Design the hub that carries three separate blades on an underwater thruster's shaft. From the shaft's shoulder, the 12 mm journal runs forward and an M8 thread aft; a nut 40 mm across screws on from behind. A 3 × 20 mm cross pin sits 16.5 mm ahead of the shoulder, and the motor case ends 22 mm ahead. The blades stand in a plane 5 mm ahead of it. Each has a round root, 9.8 mm thick, that begins 9 mm from the axis, with a 4 mm cross hole, open aft, at 14 mm from the axis; a screw in that hole has to fix the blade's pitch. Torque peaks at 1.25 N m and total thrust is 44 N. It runs in sea water, and we build five a year.

The nut is 40 mm across, so the hub is too, and the water flows smoothly from one to the other. It is turned from 6061 bar, 26 mm long, and ends 2 mm short of the motor case.

The 12 mm bore steps down to 8.4 mm at the shaft's shoulder, and the nut clamps the hub there. The cross pin lies in a slot 3.1 mm wide in the front face, 0.5 mm deeper than the pin reaches, so it carries torque only: about 78 N a side at peak, or 6.5 MPa.

Three 10 mm sockets are bored 11 mm deep from the rim, leaving 3 mm of metal round the shaft and 4.5 mm to the pin's slot. From the aft face an M4 thread breaks into each socket 14 mm from the axis. Its set screw enters the blade's cross hole, which holds the blade in and sets its angle. The nut then covers the screws.

The model, in FreeCAD:

```python
"""Propeller hub. z runs aft along the shaft's axis, and the shaft's shoulder lies at z = 222."""

import math
import FreeCAD as App
import Part
from FreeCAD import Vector

SHAFT_D = 12
HUB_Z = (202, 228)
HUB_D = 40
HUB_PIN_Z = 205.5
HUB_SEAT = 222
BLADE_Z = 217
BLADES = 3
BLADE_ROOT = 9
BLADE_LOCK = 14


def sin(a):
    return math.sin(math.radians(a))


def cos(a):
    return math.cos(math.radians(a))


Z = Vector(0, 0, 1)


def bore(at, along, d, depth):
    """A drilled hole, depth to its full diameter."""
    return Part.makeCylinder(d / 2, depth, Vector(*at), Vector(*along))


def tapped(at, along, size, depth):
    """A threaded hole."""
    over = 2
    return Part.makeCylinder(size / 2, depth + 2 * over, Vector(*at) - along * over, along)


def turned(outside, inside):
    """The half section of a turned piece. outside, inside: (r, z) with z rising."""
    corners = [Vector(r, 0, z) for r, z in outside + inside[::-1]]
    return Part.Face(Part.makePolygon(corners + corners[:1]))


def slot(length, width, z):
    """A face with round ends, along x."""
    x, r = (length - width) / 2, width / 2
    return Part.Face(Part.Wire([
        Part.LineSegment(Vector(-x, -r, z), Vector(x, -r, z)).toShape(),
        Part.Arc(Vector(x, -r, z), Vector(x + r, 0, z), Vector(x, r, z)).toShape(),
        Part.LineSegment(Vector(x, r, z), Vector(-x, r, z)).toShape(),
        Part.Arc(Vector(-x, r, z), Vector(-x - r, 0, z), Vector(-x, -r, z)).toShape(),
    ]))


BLADE_ANGLES, HUB_SLOT = [90 + 360 * k / BLADES for k in range(BLADES)], (26, 3.1, HUB_PIN_Z + 2 - HUB_Z[0])
HUB_OUT = [(HUB_D / 2 - 0.5, HUB_Z[0]), (HUB_D / 2, HUB_Z[0] + 0.5), (HUB_D / 2, HUB_Z[1])]
HUB_IN = [(SHAFT_D / 2 + 0.5, HUB_Z[0]), (SHAFT_D / 2, HUB_Z[0] + 0.5), (SHAFT_D / 2, HUB_SEAT), (4.2, HUB_SEAT), (4.2, HUB_Z[1])]  # clamped on the shaft's shoulder; the pin takes torque only
HUB_HOLES = [h for a in BLADE_ANGLES for h in (bore((HUB_D / 2 * cos(a), HUB_D / 2 * sin(a), BLADE_Z), (-cos(a), -sin(a), 0), 10, HUB_D / 2 - BLADE_ROOT),
                                              tapped((BLADE_LOCK * cos(a), BLADE_LOCK * sin(a), HUB_Z[1]), Z * -1, 4, HUB_Z[1] - BLADE_Z - 3))]

hub = turned(HUB_OUT, HUB_IN).revolve(Vector(0, 0, 0), Z, 360)
hub = hub.cut(slot(*HUB_SLOT[:2], HUB_Z[0]).extrude(Z * HUB_SLOT[2]))  # takes the drive pin
for hole in HUB_HOLES:
    hub = hub.cut(hole)

result = hub.removeSplitter()
Part.show(result)
```
